A sheet-steel control box has a flush door that needs something to shut against and to lock behind. Depths count inward from the front's outer face: the front is 1.2 mm thick, the door's folded rim ends at 14.2 mm, and the lock's cam, 13 mm wide, turns in at 16.2 mm. Sideways from the edge of the opening, the door ends 2 mm inside it and the cam's tip 3 mm inside it; the box's wall is 23.8 mm outside it. A hand may pull the locked door with 50 N. The box is powder-coated, and 120 are built a year.

The keeper has to step from the front's inner face back to the door's rim, so it is a Z of 1.2 mm DC01 steel, laser-cut and bent twice. It is the same sheet as the box front, which suits spot welding, and it is coated together with the box.

The foot, 14 mm long, lies on the front's inner face. The step brings the tongue's front to 14.2 mm, where the door rim lands. The tongue's back is then at 15.4 mm, and the cam turns behind it with 0.8 mm to spare.

The tongue is 16 mm long and reaches 12 mm into the opening, which gives 10 mm of overlap with the door and 9 mm with the cam. At 40 mm width, 50 N on its very tip bends it with 83 MPa. The free corners are rounded, and the piece is tumbled before welding.

The model, in OpenSCAD:

```openscad
// Door keeper. The door shuts against its tongue's front, and the lock's cam turns behind it.
//
// Drawn with the step lying flat: x runs into the box from 3.6 mm behind the front's outer face,
// and z runs away from the opening, from 4 mm outside its edge, so the tongue points down.

$fn = 96;
eps = 0.01;

BOX_T = 1.2;
DOOR_D = 14.2;
KEEPER_W = 40;
KEEPER_FOOT = 14;
KEEPER_REACH = 16;

KEEPER_WEB = DOOR_D - 4 * BOX_T;
KEEPER_TOP = KEEPER_FOOT + BOX_T;
BEND_R = BOX_T;  // inside the bends
CORNER_R = 2;

function arc(centre, r, from, to, steps = $fn / 4) =
    [for (i = [0:steps]) let (a = from + (to - from) * i / steps) centre + r * [cos(a), sin(a)]];

// The bent sheet from the side, x across and z up, with the flaps' ends eps too long.
module section() {
    outer = BEND_R + BOX_T;
    foot_bend = [0, outer];
    tongue_bend = [KEEPER_WEB, -BEND_R];
    polygon(concat(
        [[-outer, KEEPER_TOP + eps]],
        arc(foot_bend, outer, 180, 270),
        arc(tongue_bend, BEND_R, 90, 0),
        [[KEEPER_WEB + BEND_R, -KEEPER_REACH - eps], [KEEPER_WEB + outer, -KEEPER_REACH - eps]],
        arc(tongue_bend, outer, 0, 90),
        arc(foot_bend, BEND_R, 270, 180),
        [[-BEND_R, KEEPER_TOP + eps]]
    ));
}

// The keeper from the front, y across and z up, with the flaps' rounded corners.
module rounded_outline() {
    offset(r = CORNER_R) offset(delta = -CORNER_R)
        translate([-KEEPER_W / 2, -KEEPER_REACH])
            square([KEEPER_W, KEEPER_REACH + KEEPER_TOP]);
}

module keeper() {
    intersection() {
        rotate([90, 0, 0])
            linear_extrude(KEEPER_W + 2 * eps, center = true)
                section();
        translate([-DOOR_D, 0, 0])
            rotate([90, 0, 90])
                linear_extrude(3 * DOOR_D)
                    rounded_outline();
    }
}

keeper();
```
